At each end of a robot's parallel rod, a pin stands out of a casting and carries the rod's bearing. The casting offers a 25 mm bore, 32.5 mm deep from its face, with a 0.5 mm chamfer at its mouth and an M8 thread below. The bearing is a sealed spherical roller bearing, 25 x 52 x 23 mm, whose inner ring lies from 4.5 to 27.5 mm outside that face. An M8 screw and a 32 mm end washer hold it on. The rod pulls and pushes with up to 24.3 kN at the bearing's middle, 16 mm out. One casting is iron and the other aluminium, and the same pin must suit both. Yearly need: 3,000, two for each robot.

This is a short cantilever, so I keep the bearing close to the casting. The bending moment at the face is 24.3 kN × 16 mm = 389 N m. A 25 mm pin with a 9 mm hole for the screw has a modulus of about 1,510 mm³, which gives 258 MPa. That calls for hardened 42CrMo4. The collar's inner corner lies right at the face, where this stress reverses with the load and can start a crack if the corner is sharp. So the corners on both sides of the collar have a ground radius of 0.4 mm, which the chamfers of the bore and of the bearing's ring clear.

The pin is turned from bar, and both seats are ground. The inner one is 25.02 mm, a light press in either casting. A 31 mm collar, 4.5 mm long, rests on the casting's face and sets the bearing's place. The inner end stops 0.5 mm short of the bore's floor, so that the collar seats first. The outer end stops 0.2 mm below the bearing's face, so that the washer clamps the ring and not the pin.

The model, in build123d:

```python
"""Rod pin, along z. The casting's face is at z = -60, and the bearing's seat lies above it."""

import math
from collections import namedtuple
from build123d import *

Seat = namedtuple("Seat", "name side level points steps")  # steps: (diameter, depth)
Tapped = namedtuple("Tapped", "name side level points d depth through pitch", defaults=(False, None))
Drilled = namedtuple("Drilled", "name side level points d depth sink", defaults=(None,))  # sink: (diameter, depth)
Reamed = namedtuple("Reamed", "name side level points d depth")
Slotted = namedtuple("Slotted", "name side level points d depth toward through", defaults=(False,))  # for dowels; toward: the hole or pilot that places the piece
Turned = namedtuple("Turned", "outside inside grooves noses", defaults=((), (), ()))  # noses: (diameter, end) that a seal's lip rides up


def polar(r, angle, about=(0, 0)):
    return about[0] + r * math.cos(math.radians(angle)), about[1] + r * math.sin(math.radians(angle))


def heading(start, end):
    return math.degrees(math.atan2(end[1] - start[1], end[0] - start[0]))


PRESS = 0.04
SEAT = 0.01
SLOT_PLAY = 0.025
SLOT_ROOM = 0.5
LEAD_IN = 0.5
NOSE_L, NOSE_ANGLE = 8, 15  # lead-in of a seal's track, DIN 3760
COARSE = {3: 0.5, 4: 0.7, 5: 0.8, 6: 1, 8: 1.25, 10: 1.5, 12: 1.75, 16: 2, 20: 2.5}
CLEAR = {3: 3.4, 4: 4.5, 5: 5.5, 6: 6.6, 8: 9, 10: 11, 12: 13.5, 16: 18.5}
TAP_RUN_OUT = 2.5  # pitches of drilled hole under a thread
PIN_FACE = -60
PIN_D = 25
ROD_BEARING_Y = (-55.5, -32.5)
ROD_PIN = Turned([(PIN_D + PRESS / 2, -92, PIN_FACE), (31, PIN_FACE, ROD_BEARING_Y[0]), (PIN_D + SEAT, ROD_BEARING_Y[0], -32.7)], [(CLEAR[8], -92, -32.7)])
CORNER_R = 0.4  # ground beside the collar, within the chamfers of the casting's bore and the bearing's ring
COLLAR_CORNERS = [(((PIN_D + PRESS / 2) / 2, PIN_FACE), CORNER_R), (((PIN_D + SEAT) / 2, ROD_BEARING_Y[0]), CORNER_R)]
SIDES = {"+X": (1, 0, 0), "-X": (-1, 0, 0), "+Y": (0, 1, 0), "-Y": (0, -1, 0), "+Z": (0, 0, 1), "-Z": (0, 0, -1)}


def plane(side, level=0):
    normal = SIDES[side]
    return Plane([abs(n) * level for n in normal], x_dir=(0, 1, 0) if side[1] == "X" else (1, 0, 0), z_dir=normal)


def seen_from(side, points):
    """Points or circles as they lie in the plane of that side."""
    return [(p[0], -p[1], *p[2:]) for p in points[::-1]] if side in ("-Z", "+Y", "-X") else list(points)


def at(side, level=0, point=(0, 0), spin=0):
    return plane(side, level).location * Pos(*seen_from(side, [point])[0]) * Rot(0, 0, spin)


def outline(circles, grow=0):
    """The sketch inside a belt laid round the circles."""
    circles = [(a, b, r + grow) for a, b, r in circles]
    with BuildSketch(mode=Mode.PRIVATE) as sketch:
        if len(circles) == 1:
            with Locations(circles[0][:2]):
                Circle(circles[0][2])
        else:
            pairs = list(zip(circles, circles[1:] + circles[:1]))
            normals = [math.degrees(math.atan2(q[1] - p[1], q[0] - p[0]) - math.acos((p[2] - q[2]) / math.dist(p[:2], q[:2]))) for p, q in pairs]
            with BuildLine():
                for (p, q), before, after in zip(pairs, normals[-1:] + normals, normals):
                    wrap = (after - before) % 360 if p[2] > 0 else -((before - after) % 360)
                    ThreePointArc(*(polar(p[2], before + wrap * part, p) for part in (0, 0.5, 1)))
                    Line(polar(p[2], after, p), polar(q[2], after, q))
            make_face()
    return sketch.sketch


def slab(side, start, end, circles, draft=0, edge=0, grow=0, mode=Mode.ADD):
    """An outline drawn out from one level to another, with draft and a rounded far edge."""
    with BuildPart(mode=Mode.PRIVATE) as block:
        extrude(outline(seen_from(side, circles), grow), abs(end - start), taper=draft)
        if edge:
            fillet(block.faces().sort_by(Axis.Z)[-1].edges(), edge)
    add(block.part.moved(plane(side, start).location), mode=mode)


def spun(section, side="+Z", round_at=(), mode=Mode.ADD):
    """A section of (r, z) revolved about the axis of that side; round_at lists (corner, radius)."""
    axis = plane(side)
    with BuildSketch(Plane(axis.origin, x_dir=axis.x_dir, z_dir=-axis.y_dir), mode=Mode.PRIVATE) as sketch:
        with BuildLine():
            Polyline(*section, close=True)
        make_face()
        for corner, radius in round_at:
            fillet(sketch.vertices().sort_by_distance((*corner, 0))[0], radius)
    revolve(sketch.sketch, Axis(axis.origin, axis.z_dir), mode=mode)


def stepped(steps):
    return [(d / 2, z) for d, *ends in steps for z in ends]


def section_of(outside, inside=()):
    """The closed half section of a turned piece, with a lead-in chamfer on each square edge."""
    corners = [*outside, *(inside[::-1] or [(0, outside[-1][1]), (0, outside[0][1])])]
    corners = [Vector(p) for p, q in zip(corners, corners[1:] + corners[:1]) if p != q]
    section = []
    for a, b, c in zip(corners[-1:] + corners, corners, corners[1:] + corners[:1]):
        come, go = (b - a).normalized(), (c - b).normalized()
        square = come.cross(go).Z > 0.999 and b.X > 0 and min((b - a).length, (c - b).length) > 2.5 * LEAD_IN
        section += [b - come * LEAD_IN, b + go * LEAD_IN] if square else [b]
    return [(p.X, p.Y) for p in section]


def turned_section(sizes):
    outside = stepped(sizes.outside)
    for d, end in sizes.noses:
        k = outside.index((d / 2, end))
        way = -1 if k % 2 else 1
        outside[k:k + 1] = [(d / 2 - NOSE_L * math.tan(math.radians(NOSE_ANGLE)), end), (d / 2, end + way * NOSE_L)][::way]
    return section_of(outside, stepped(sizes.inside))


def cut_grooves(sizes):
    for d, start, end in sizes.grooves:
        spun([(d / 2, start), (d, start), (d, end), (d / 2, end)], mode=Mode.SUBTRACT)


def turn(sizes, round_at=()):
    spun(turned_section(sizes), round_at=round_at)
    cut_grooves(sizes)


def has_lead_in(d, top, depth):
    return depth - top > 2.5 and top < max(60, d)


def hole_section(feature):
    """(r, depth) down the wall of a machined hole."""
    if isinstance(feature, Seat):
        wall, top = [], 0
        for d, depth in feature.steps:
            wall += [(d / 2 + LEAD_IN, top), (d / 2, top + LEAD_IN)] if has_lead_in(d, top, depth) else [(d / 2, top)]
            wall.append((d / 2, top := depth))
        return wall
    wall = [(feature.d / 2, 0), (feature.d / 2, feature.depth)]
    if isinstance(feature, Tapped) and not feature.through:
        pitch = feature.pitch or COARSE[feature.d]
        wall += [((feature.d - pitch) / 2, feature.depth + run_out) for run_out in (0, TAP_RUN_OUT * pitch)]
    if isinstance(feature, Reamed):
        wall += [(feature.d / 2 - 0.1, feature.depth + run_out) for run_out in (0, 1)]
    if isinstance(feature, Drilled) and feature.sink:
        wall[:1] = [(feature.sink[0] / 2, 0), (feature.sink[0] / 2, feature.sink[1]), (feature.d / 2, feature.sink[1])]
    return wall


def slot_outlines(feature):
    return [[(*polar(way * SLOT_ROOM, heading(point, feature.toward), point), (feature.d + SLOT_PLAY) / 2) for way in (-1, 1)] for point in feature.points]


def machine(features):
    """Bores the seats, drills, taps and reams the holes, and mills the dowel slots."""
    for feature in features:
        if isinstance(feature, Slotted):
            for ends in slot_outlines(feature):
                slab(feature.side, feature.level - sum(SIDES[feature.side]) * feature.depth, feature.level, ends, mode=Mode.SUBTRACT)
            continue
        wall = [(r, -depth) for r, depth in hole_section(feature)]
        with BuildPart(mode=Mode.PRIVATE) as cutter:
            spun([(0, 0), *wall, (0, wall[-1][1])])
        add([cutter.part.moved(at(feature.side, feature.level, point)) for point in feature.points], mode=Mode.SUBTRACT)


sizes = ROD_PIN
holes = ()

with BuildPart() as piece:
    turn(sizes, COLLAR_CORNERS)
    machine(holes)

result = piece.part
```
